Air force reaches a gripper's jaw through this rod: 546 N pushing and 497 N pulling, over a 31.75 mm stroke. From the piston's inner stop face, the piston offers an M6 × 0.5 thread up to 6.85 mm and a 9.55 mm pilot from there to 7.65 mm; with the jaw closed, a cap with a 9.55 mm bush, a nitrile seal and a wiper for a 9.5 mm rod spans 39.4 to 50.75 mm, and the jaw begins at 54.15 mm with a slot 8.2 mm wide and 4 mm deep, through whose floor an M5 screw reaches 9.7 mm into the rod. Plan for 1,200 a year, greased once at assembly.

The direct stress is low: at the 5.25 mm thread relief, 497 N on 21.6 mm² is 23 MPa. The surface matters more than strength, so I choose stainless 303, which turns easily and does not rust under the seal, ground to 9.5 mm.

The rod is 57.9 mm long. Its stud stops 0.25 mm under the piston's stop face, so the stop never lands on the rod, and its other end rests on the floor of the jaw's slot. Push passes through the shoulder in the piston's pilot, not through the thread.

Flats 8 mm apart hold the rod in the slot against the torque of the M5 screw, and take a spanner on the bench. They end in 30° ramps so that the seal can climb over them unharmed at assembly. With the jaw closed the ramps begin 1.6 mm outside the cap, so in service the seal runs only on the ground surface.

The model, in OpenSCAD:

```openscad
// Piston rod. The stud's tip is at Z = 0.

$fn = 96;
eps = 0.01;

CLOSED_L = 170.9;
JAW_T = 31.3;
MOUTH = 0.2;  // at the mouth of the tapped hole, and on the shoulder's edge
JAW_X = CLOSED_L / 2 - JAW_T;  // inner face of a closed jaw
M5 = [5, 0.8, 4.2];
M6_FINE = [6, 0.5, 5.5];
DRILL_POINT = 140;
PISTON_T = 8.5;
PISTON_BOSS_H = 0.75;
PISTON_L = PISTON_BOSS_H + PISTON_T;
PISTON_RECESS = 1.6;
PISTON_HUB_L = PISTON_L - PISTON_RECESS;
PISTON_PILOT_H = 0.8;
ROD_D = 9.5;
ROD_TIP_X = 0.25;  // just under the piston's boss
ROD_FLATS = 8;  // the rod seal climbs their ramps unharmed
ROD_FLATS_L = 4.5;
ROD_RAMP = 30;
ROD_SOCKET = 4;
ROD_L = JAW_X + ROD_SOCKET - ROD_TIP_X;
ROD_STUD_L = PISTON_HUB_L - PISTON_PILOT_H - ROD_TIP_X;
ROD_RELIEF_D = 5.25;
ROD_RELIEF_W = 0.9;
ROD_CHAMFER = 0.6;
ROD_STUD_CHAMFER = 0.3;
ROD_TAP = 11.5;
ROD_DRILL = 14;

// Length of a drill's point.
function point_length(d) = d / 2 / tan(DRILL_POINT / 2);

// A hole under Z = 0, revolved through [diameter, depth] steps.
module hole_shape(steps) {
    rotate_extrude()
        polygon(concat(
            [[0, eps], [steps[0][0] / 2, eps]],
            [for (s = steps) [s[0] / 2, -s[1]]]
        ));
}

module tapped_hole(thread, tapped, drilled) {
    d = thread[0];
    core = thread[2];
    hole_shape([
        [d + 2 * MOUTH, 0],
        [d, MOUTH],
        [d, tapped],
        [core, tapped],
        [core, drilled],
        [0, drilled + point_length(core)]
    ]);
}

module rod_body() {
    stud_r = M6_FINE[0] / 2;
    relief_r = ROD_RELIEF_D / 2;
    rod_r = ROD_D / 2;
    rotate_extrude()
        polygon([
            [0, 0],
            [stud_r - ROD_STUD_CHAMFER, 0],
            [stud_r, ROD_STUD_CHAMFER],
            [stud_r, ROD_STUD_L - ROD_RELIEF_W],
            [relief_r, ROD_STUD_L - ROD_RELIEF_W],
            [relief_r, ROD_STUD_L],
            [rod_r - MOUTH, ROD_STUD_L],
            [rod_r, ROD_STUD_L + MOUTH],
            [rod_r, ROD_L - ROD_CHAMFER],
            [rod_r - ROD_CHAMFER, ROD_L],
            [0, ROD_L]
        ]);
}

// Flats, for a spanner on the bench and for the slot in the jaw
module flats() {
    flat = ROD_FLATS / 2;
    step = ROD_L - ROD_FLATS_L;
    out = ROD_D - ROD_FLATS;
    for (side = [0, 1])
        mirror([side, 0, 0])
            rotate([90, 0, 0])
                linear_extrude(height = 2 * ROD_D, center = true)
                    polygon([
                        [flat, ROD_L + eps],
                        [flat, step],
                        [flat + out, step - out / tan(ROD_RAMP)],
                        [flat + out, ROD_L + eps]
                    ]);
}

difference() {
    rod_body();
    translate([0, 0, ROD_L])
        tapped_hole(M5, ROD_TAP, ROD_DRILL);
    flats();
}
```
